When a fire monitor turns to search, a small infrared sensor must tell it the moment it faces the flame. Design the head that holds this sensor on the outside of the monitor's plastic dome. It should see a narrow upright fan, from level to straight down, and only a few degrees to either side.

Datum: x across, y up, z outward.
- Seat: a flat floor at z = −9.2, at the bottom of an upright channel, wall 3 mm. The channel narrows from 35.7 mm wide at y = −8 to 34.9 at y = 7, and the dome's rim closes it at y = 7.6. It has 3.4 mm holes at (±11, 2) and a 5 mm hole for the lead at (0, 4). We bed the head in 0.2 mm of sealant.
- Sensor: a can 5.4 across and 4 long, with a field of 110 degrees, potted in place with its lead.
- Window: 18 × 10 × 1, glued over the opening.

Condensation and dust. One per monitor, 300 a year.

The fan has to reach from level to plumb, so its middle points 45 degrees down. I cut the lower front edge of a small block to a 45 degree face, 18 mm along the slope, and look out through that.

An upright slit 0.5 mm wide and 15.5 long runs 6 mm deep into this face, its floor rounded to a radius of 8. A 16 mm slitting saw has that radius but can't cut so deep: its centre would stand only 2 mm above the face, and the usual 5 mm arbor needs 2.5 before any collar. So the slit is spark-eroded, with a thin copper blade rounded to the same radius. The sensor sits 5.5 mm behind the face. From there the slit opens atan(7.75 / 5.5) = 55 degrees up and down, the sensor's whole field, which covers level to plumb with some over. Sideways it admits at most atan(0.5 / 5.5) = 5 degrees either way.

The sensor's 5.5 mm bore comes in from the upper rear corner, where a shallow hole joins it to the lead's.

A slit this fine wants metal: the block is milled from 6061 and anodised black. It is 32 mm wide, at least 1.4 mm clear of the channel at each side. Two blind M3 threads in the back take screws from inside the dome, so the front stays closed.

The part in CadQuery (millimetres):

```python
"""Locator head."""

import cadquery as cq

TAP_DRILL = {3: 2.5, 4: 3.3, 5: 4.2, 6: 5, 8: 6.8, 10: 8.5}

HEAD_WIDE, HEAD_BACK, HEAD_FRONT, HEAD_BOTTOM, HEAD_TOP, HEAD_BEVEL = 32, -9, 8, -8, 7, 13
HEAD = [
    (HEAD_TOP, HEAD_BACK),
    (HEAD_TOP, HEAD_FRONT),
    (HEAD_BOTTOM + HEAD_BEVEL, HEAD_FRONT),
    (HEAD_BOTTOM, HEAD_FRONT - HEAD_BEVEL),
    (HEAD_BOTTOM, HEAD_BACK),
]
HEAD_FACE = cq.Plane(
    origin=(0, HEAD_BOTTOM + HEAD_BEVEL / 2, HEAD_FRONT - HEAD_BEVEL / 2),
    xDir=(1, 0, 0),
    normal=(0, -1, 1),
)
FAN_SLIT = (16, 0.5, 6)
FAN_SENSOR_DEEP = 5.5
FAN_SENSOR_BORE = 5.5
HEAD_BOLTS, HEAD_THREAD, HEAD_LEAD_AT, HEAD_LEAD = [(11, 2), (-11, 2)], (8, 9.5), (0, 4), (5, 2.5)


def holes(places, d, depth):
    return (
        cq.Workplane("XY", origin=(0, 0, HEAD_BACK))
        .pushPoints(places)
        .circle(d / 2)
        .extrude(depth)
    )


saw, wide, deep = FAN_SLIT
slit = (
    cq.Workplane(HEAD_FACE)
    .workplane(offset=saw / 2 - deep)
    .transformed(rotate=(0, 90, 0))
    .circle(saw / 2)
    .extrude(wide / 2, both=True)
)
sensor = (
    cq.Workplane(HEAD_FACE)
    .workplane(offset=-FAN_SENSOR_DEEP)
    .circle(FAN_SENSOR_BORE / 2)
    .extrude(-HEAD_BEVEL)
)
thread_depth, drilled = HEAD_THREAD

result = (
    cq.Workplane("YZ")
    .polyline(HEAD)
    .close()
    .extrude(HEAD_WIDE / 2, both=True)
    .cut(slit)
    .cut(sensor)
    .cut(holes([HEAD_LEAD_AT], *HEAD_LEAD))
    .cut(holes(HEAD_BOLTS, 3, thread_depth))
    .cut(holes(HEAD_BOLTS, TAP_DRILL[3], drilled))
)
```
